At the wrist of a robot arm, a ribbon of flat cables comes out of a joint and turns through a right angle in its own plane. It needs a smooth backing there, so that it can't sag onto the metal or catch its edge. Datum is where the wrist axis crosses the bracket's tube axis. The ribbon, 36 mm wide and 1.6 mm thick, comes along the wrist axis from the joint's face at 51 mm, and goes down with its middle 14 mm from the tube axis, on the joint's side. Two M4 threads with 12 mm spacers stand 45 mm out toward the joint, 21 and 33 mm below the wrist axis; the ribbon runs about 6 mm above the spacers. It carries next to no load, but sees −135 °C. Two a year.

A flat sheet behind the whole turn is all that the ribbon needs. I choose polycarbonate, 2 mm thick: it is smooth against the cables' film, doesn't conduct, and is less brittle in the cold than acrylic. It is milled from sheet, since a laser chars and yellows polycarbonate of this thickness. Its edges are then deburred, as the ribbon passes over them.

The sheet is 70.5 mm wide and 112 high. It begins 0.5 mm short of the joint's face and reaches 20 mm past the tube axis, 16 mm beyond the ribbon's outer edge. Upward it ends 36 mm above the wrist axis, 18 mm beyond the ribbon, and downward it follows the ribbon for 76 mm. The outer corner of the turn has a 30 mm radius; the others have 3 mm.

Both screws sit near the joint's edge, in 4.5 mm holes. From there the sheet reaches out freely, which it can, since only the ribbon touches it.

The model, in build123d:

```python
"""Wrist flex guide. x runs from the tube axis toward the joint, y up from the wrist axis; z = 0 is the ribbon's side of the sheet, and z points away from the ribbon."""

import math
from build123d import *

CLEAR = {3: 3.4, 4: 4.5, 5: 5.5, 6: 6.6, 8: 9, 10: 11, 12: 13.5}
COVER_T = 2
MITRE_REACH = 51
GUIDE_SCREWS = ((45, -21), (45, -33))
DOWN = (Align.CENTER, Align.CENTER, Align.MAX)


def on_top(points, z):
    """Places on a face that looks up."""
    return [Pos(x, y, z) for x, y in points]


def outline(points, radius=0, big=()):
    """A polygon with rounded corners; big gives (corner, radius) for those that are rounder."""
    with BuildSketch(mode=Mode.PRIVATE) as shape:
        with BuildLine():
            Polyline(*points, close=True)
        make_face()
        radii = {p: radius for p in points} | dict(big)
        for r in sorted(set(radii.values()) - {0}):
            fillet([v for v in shape.vertices() if any(radii[p] == r and math.dist(p, (v.X, v.Y)) < 1e-6 for p in radii)], r)
    return shape.sketch if shape.sketch.face().normal_at().Z > 0 else Sketch([-shape.sketch.face()])


def drill(places, d, depth):
    with Locations(*places):
        Cylinder(d / 2, depth, align=DOWN, mode=Mode.SUBTRACT)


back = 20
radius = 30

front, low, high = MITRE_REACH - 0.5, -76, 36
with BuildPart() as guide:
    extrude(outline([(-back, low), (front, low), (front, high), (-back, high)], 3, [((-back, high), radius)]), COVER_T)
    drill(on_top(GUIDE_SCREWS, COVER_T), CLEAR[4], COVER_T)

result = guide.part
```
